Between the motor room and the gears of a micro servo lies a deck that sets the gear centres. Datum: middle of its face on the middle case, z up.

- Three axes at x = -5.5, 0.2 and 5.9, true enough for module 0.2 gears.
- x = -5.5: sensor, 8 mm round but square toward +x, hangs from z = 0 to -4; its 3 mm bushing rises to 0.9. A 9.62 mm gear runs above, underside at 2.3, and needs support.
- x = 0.2: 1 mm hardened pin, from z = -2.2 upward, held fast against about 10 N sideways. A 9.62 mm wheel runs on it from z = 1.1 to 1.9 and needs support.
- x = 5.9: motor face at z = 0, boss 3 × 0.8 mm; its 2.56 mm pinion passes through.
- Above, a cover with a rim 21 × 10.2 mm inside is centred by the deck. 1.4 mm screws pass at (±10.2, ±4.8).
- Below, a bay 10 mm wide, x = -10.5 to 0.85, with a 3.2 mm gap beyond, takes the glue joint.
- 100,000 a year.

One piece has to carry all three axes, so their distances at the deck depend on nothing else. It is moulded in PA6-GF30, and the three bores are then cut in one jig, because moulding alone would leave shrinkage in the gear centres.

The plate is 0.9 mm thick and 21.06 × 10.26 mm, 0.03 mm a side larger than the cover's rim, so the cover sits without play. Below it, a skirt 9.8 mm wide and 3 mm deep surrounds the sensor and is glued into the bay.

The pin sits in a 0.99 mm bore, 3.25 mm long, in a 2.6 mm boss that fits the gap beyond the bay. The boss's top is the thrust pad of the lower wheel, with 0.05 mm play.

The other gear rests on a saddle above the sensor's bushing. The saddle is cut off 0.8 mm past the axis: it still supports the gear on both sides, and clears the lower wheel by 0.25 mm.

Both pilots are 3.02 mm.

The model, in CadQuery:

```python
"""Gear deck. The origin is the middle of the face that lies on the middle case."""

import math
import cadquery as cq

LENGTH = 23
WIDTH = 12.2
UPPER_SEAM = 15.1
WALL = 1
CORE_DRAFT = 0.5
BLEND_R = 0.4
LEAD_IN, LEAD_ANGLE = 0.3, 30
LEAD_FLARE = LEAD_IN * math.tan(math.radians(LEAD_ANGLE))
SEAT_PLAY = 0.05  # a side
LOOSE_PLAY = 0.1  # a side
DECK_PRESS = 0.03  # a side, of the deck in the top cover's rim
SCREW_INSET = 1.3
SCREW_X, SCREW_Y = LENGTH / 2 - SCREW_INSET, WIDTH / 2 - SCREW_INSET
CLEAR_D = 1.5
OUTPUT_X = -5.5
CENTRES = 5.7
PIN_X = OUTPUT_X + CENTRES
MOTOR_X = PIN_X + CENTRES
END_PLAY = 0.05  # under each gear, and over the two on the pin
WHEEL_GAPS = 0.4, 0.55, 0.35  # from wheel 1 up; 0.25 of each is left when the gears float toward each other
WHEEL_1_WIDTH = 0.8
PIN_PRESS = 0.01
LOCATING_PLAY = 0.02  # on the diameter
GEAR_GAP = 0.2  # between a gear and the case
DECK_THICK = 0.9
DECK_TOP = UPPER_SEAM + DECK_THICK
GEAR_1_Z = DECK_TOP + GEAR_GAP
GEAR_2_Z = GEAR_1_Z + WHEEL_1_WIDTH + WHEEL_GAPS[0]
PAD_TOP, SADDLE_TOP = GEAR_1_Z - END_PLAY, GEAR_2_Z - END_PLAY
SADDLE_REACH = 0.8  # past the axis of gear 2
RIB = 0.9
PIN_D, PIN_LENGTH = 1, 12
PIN_BOSS_D, SOCKET_TOP = 2.6, 25
PIN_Z = SOCKET_TOP - LOOSE_PLAY - PIN_LENGTH
MOTOR_FLATS = 8
MOTOR_BOSS_D = 3
POT_D = 8
POT_CORNER_R = 0.8
POT_BOSS_D = 3
SKIRT_D, SKIRT_H = 9.8, 3
BAY_END = MOTOR_X - MOTOR_FLATS / 2 - SEAT_PLAY - WALL


def room_outline(post_r, play=0):
    """The inside of a cover, with a round post at each screw."""
    x, y = LENGTH / 2 - (WALL + play), WIDTH / 2 - (WALL + play)
    r = post_r + play
    reach = math.sqrt(r**2 - (x - SCREW_X) ** 2)
    end_x, end_y = SCREW_X - reach, SCREW_Y - reach
    mid_x, mid_y = SCREW_X - r / math.sqrt(2), SCREW_Y - r / math.sqrt(2)
    return (
        cq.Workplane()
        .moveTo(-end_x, y)
        .lineTo(end_x, y)
        .threePointArc((mid_x, mid_y), (x, end_y))
        .lineTo(x, -end_y)
        .threePointArc((mid_x, -mid_y), (end_x, -y))
        .lineTo(-end_x, -y)
        .threePointArc((-mid_x, -mid_y), (-x, -end_y))
        .lineTo(-x, end_y)
        .threePointArc((-mid_x, mid_y), (-end_x, y))
        .close()
    )


def pot_outline(grow=0):
    """Round about the track, square at the terminals."""
    half = POT_D / 2 + grow
    flat = half - (POT_CORNER_R + grow)
    return (
        cq.Workplane(origin=(OUTPUT_X, 0, 0))
        .moveTo(0, half)
        .lineTo(flat, half)
        .tangentArcPoint((half, flat), relative=False)
        .lineTo(half, -flat)
        .tangentArcPoint((flat, -half), relative=False)
        .lineTo(0, -half)
        .threePointArc((-half, 0), (0, half))
        .close()
    )


pad_top, saddle_top = PAD_TOP - UPPER_SEAM, SADDLE_TOP - UPPER_SEAM
pin_floor = PIN_Z - UPPER_SEAM

# Skirt: holds the potentiometer, and is glued into the sensor bay
skirt_r = SKIRT_D / 2
rib_end = BAY_END - LEAD_IN
rib_y = skirt_r - RIB
pot_wall = (
    pot_outline((SKIRT_D - POT_D) / 2)
    .extrude(-SKIRT_H)
    .faces("<Z")
    .edges()
    .chamfer(LEAD_IN)
)
# Space between the two ribs, beyond the wall at the terminals
rib_space = (
    cq.Workplane("YZ", origin=(OUTPUT_X, 0, 0))
    .polyline(
        [
            (-rib_y, 0),
            (rib_y, 0),
            (rib_y, LEAD_IN - SKIRT_H),
            (rib_y + LEAD_IN, -SKIRT_H),
            (-rib_y - LEAD_IN, -SKIRT_H),
            (-rib_y, LEAD_IN - SKIRT_H),
        ]
    )
    .close()
    .extrude(BAY_END - OUTPUT_X)
    .cut(pot_wall)
)
skirt = (
    cq.Workplane()
    .moveTo(OUTPUT_X, skirt_r)
    .lineTo(rib_end, skirt_r)
    .lineTo(rib_end, -skirt_r)
    .lineTo(OUTPUT_X, -skirt_r)
    .threePointArc((OUTPUT_X - skirt_r, 0), (OUTPUT_X, skirt_r))
    .close()
    .extrude(-SKIRT_H)
    .cut(pot_outline(SEAT_PLAY).extrude(-SKIRT_H))
    .faces("<Z")
    .edges()
    .chamfer(LEAD_IN)
    .cut(rib_space)
)

# Plate: its edge centres the top cover, and with it the upper ends of both shafts
plate = (
    room_outline(CLEAR_D / 2 + LOOSE_PLAY, -DECK_PRESS)
    .extrude(DECK_THICK)
    .edges("|Z")
    .fillet(BLEND_R)
    .faces(">Z")
    .edges()
    .chamfer(LEAD_IN)
)

# Boss of the gear pin; its top is the thrust pad of gear 1
pad = cq.Workplane(origin=(PIN_X, 0, pad_top)).circle(PIN_BOSS_D / 2).extrude(-DECK_THICK)
boss = (
    cq.Workplane(origin=(PIN_X, 0, 0))
    .circle(PIN_BOSS_D / 2)
    .extrude(pin_floor - RIB, taper=CORE_DRAFT)
)

# Saddle: open toward gear 1, it carries gear 2 on both sides of its axis
saddle = (
    cq.Workplane(origin=(OUTPUT_X, 0, DECK_THICK))
    .circle(POT_BOSS_D / 2 + WALL)
    .extrude(saddle_top - DECK_THICK)
    .intersect(
        cq.Workplane(origin=(OUTPUT_X + SADDLE_REACH - CENTRES / 2, 0, DECK_THICK))
        .rect(CENTRES, CENTRES)
        .extrude(saddle_top - DECK_THICK)
    )
)

deck = skirt.union(plate).union(pad).union(boss).union(saddle)

# Pilots of potentiometer and motor
for x, d in ((OUTPUT_X, POT_BOSS_D), (MOTOR_X, MOTOR_BOSS_D)):
    deck = deck.cut(
        cq.Solid.makeCone(d / 2 + LEAD_IN, d / 2, LEAD_IN, pnt=cq.Vector(x, 0, 0))
    ).cut(
        cq.Workplane(origin=(x, 0, 0)).circle((d + LOCATING_PLAY) / 2).extrude(saddle_top)
    )

# Bore of the gear pin
bore_r = (PIN_D - PIN_PRESS) / 2
deck = deck.cut(
    cq.Solid.makeCone(
        bore_r + LEAD_FLARE, bore_r, LEAD_IN, pnt=cq.Vector(PIN_X, 0, pad_top), dir=cq.Vector(0, 0, -1)
    )
).cut(
    cq.Workplane(origin=(PIN_X, 0, pad_top)).circle(bore_r).extrude(pin_floor - pad_top)
)

result = deck
```
